- The part holds a magnetic read head beside a code ring that turns with an exoskeleton's hip output.
- Datum: the hip axis, with z = 0 at the end faces of two standoffs and z positive toward the output hub.
- Standoffs: M3 female, 5.5 across flats, at x 55.7, y ±27.2.
- Code ring: 60 diameter, from z 4 to 9. The radial gap to the head must be 0.4 to 1.0.
- Read head: 26 × 20 × 4 thick, 5 g. Two M3 threads in its flat face, 12 apart and 13.3 behind the reading edge. It must lie within the ring's width.
- Hub arms sweep past from z 9 on, out to radius 63. Keep at least 0.5 from them.
- A gear housing of radius 36 fills the middle up to z 3.
- Its lead may be tugged with 20 N.
- Dry, inside a closed housing. 40 a year.

The head is 4 thick and has to fit between z 4 and the arms at z 9, less 0.5. Its flat face therefore belongs between z 4 and 4.5, and plain 4 mm sheet laid on the standoffs puts it at 4, with 1 mm left to the arms.

That makes the carrier a flat bridge, laser-cut from 6061 and drilled in a jig. It is a strip 10 mm wide that runs in from one standoff, past the head's two screws at x 44, y ±6, and out to the other. Its inner edge stays at radius 39, 3 mm off the gear housing. The bends of the strip are rounded.

A 20 N tug in the middle of the 54 mm between standoffs bends it by about 0.02 mm as a straight beam; even a few times that keeps the head off the arms.

All four holes are 3.4 for M3. The nominal gap is 0.7, and the play in the holes is enough to set it with a feeler before the screws are tightened.

The model, in OpenSCAD:

```openscad
// Encoder carrier.

$fn = 96;

SHEET = 4;
CLEAR_3 = 3.4;  // clearance hole
STANDOFF_RING = 62;
STANDOFF_ANGLE = 26;
CARRIER_W = 10;
CARRIER_T = SHEET;
READ_SCREWS = [for (k = [1, -1]) [44, k * 6]];
eps = 0.01;

function polar(r, angle) = r * [cos(angle), sin(angle)];

function arc(centre, r, from, to, steps = 48) =
    [for (i = [0:steps]) centre + polar(r, from + (to - from) * i / steps)];

STANDOFFS = [for (k = [1, -1]) polar(STANDOFF_RING, k * STANDOFF_ANGLE)];

// The centreline bends at each read screw, with radius CARRIER_W
arm = STANDOFFS[0] - READ_SCREWS[0];
bend = atan2(arm[0], arm[1]);
bend_x = READ_SCREWS[0][0] + CARRIER_W;
bend_y = READ_SCREWS[0][1] - CARRIER_W * tan(bend / 2);
r_outer = CARRIER_W + CARRIER_W / 2;
r_inner = CARRIER_W - CARRIER_W / 2;

module outline() {
    polygon(concat(
        arc(STANDOFFS[0], CARRIER_W / 2, -bend, 180 - bend),
        arc([bend_x, bend_y], r_outer, 180 - bend, 180),
        arc([bend_x, -bend_y], r_outer, 180, 180 + bend),
        arc(STANDOFFS[1], CARRIER_W / 2, 180 + bend, 360 + bend),
        arc([bend_x, -bend_y], r_inner, 180 + bend, 180),
        arc([bend_x, bend_y], r_inner, 180, 180 - bend)
    ));
}

module carrier() {
    difference() {
        linear_extrude(CARRIER_T) outline();
        for (p = concat(STANDOFFS, READ_SCREWS))
            translate([p[0], p[1], -eps])
                cylinder(d = CLEAR_3, h = CARRIER_T + 2 * eps);
    }
}

carrier();
```
